Cement dust must stay out of a robot's connector box where its open side meets a flat, painted iron flange. The box's rim is the bare edge of 2 mm sheet, 452 x 210 mm outside, and spacers stop it 4 mm from the flange, which is 478 mm wide at its foot, 5 mm below the rim's lower edge, about 466 mm at its top and 222 mm high. The box comes off for repairs now and then, while the seal stays on the flange, to which it is glued, centred on the rim; we need 300 seals a year.

The rim is a thin edge and the gap is fixed, so the seal has to be soft and thicker than 4 mm. Foam 6 mm thick is pressed to two thirds of its height, which takes up paint and small errors in the sheet without bending it.

The frame is 460 x 218 mm outside and 442 x 200 mm inside, a band 9 mm wide. The rim lands with 3 mm of foam inside it and 4 mm outside, so a box that sits a millimetre or two off still seals. The outside stays within the flange.

Die cutting makes the frame in one piece, so there is no joint for dust to find. The corners have 3 mm radii.

The part in build123d (millimetres):

```python
"""Box gasket."""

from build123d import *

BOX_WIDE = 452
BOX_HIGH = 210
BOX_GASKET = (9, 6)


def outline(points, r=0):
    """A polygon with round corners; r is one radius, or one for each corner."""
    with BuildSketch() as sketch:
        turn = sum(a[0] * b[1] - a[1] * b[0] for a, b in zip(points, [*points[1:], points[0]]))
        Polygon(*(points if turn > 0 else points[::-1]), align=None)
        for point, radius in zip(points, r if isinstance(r, tuple) else [r] * len(points)):
            if radius:
                fillet(sketch.vertices().sort_by_distance((*point, 0))[0], radius)
    return sketch.sketch


def oblong(x, y, r):
    return outline([(x[0], y[0]), (x[1], y[0]), (x[1], y[1]), (x[0], y[1])], r)


def centred(long, wide, r):
    return oblong((-long / 2, long / 2), (-wide / 2, wide / 2), r)


GASKET_OUTSIDE = (BOX_WIDE + 8, BOX_HIGH + 8)
GASKET_INSIDE = tuple(size - 2 * BOX_GASKET[0] for size in GASKET_OUTSIDE)

with BuildPart() as gasket:
    extrude(centred(*GASKET_OUTSIDE, 3), BOX_GASKET[1])
    extrude(centred(*GASKET_INSIDE, 3), BOX_GASKET[1], mode=Mode.SUBTRACT)

result = gasket.part
```
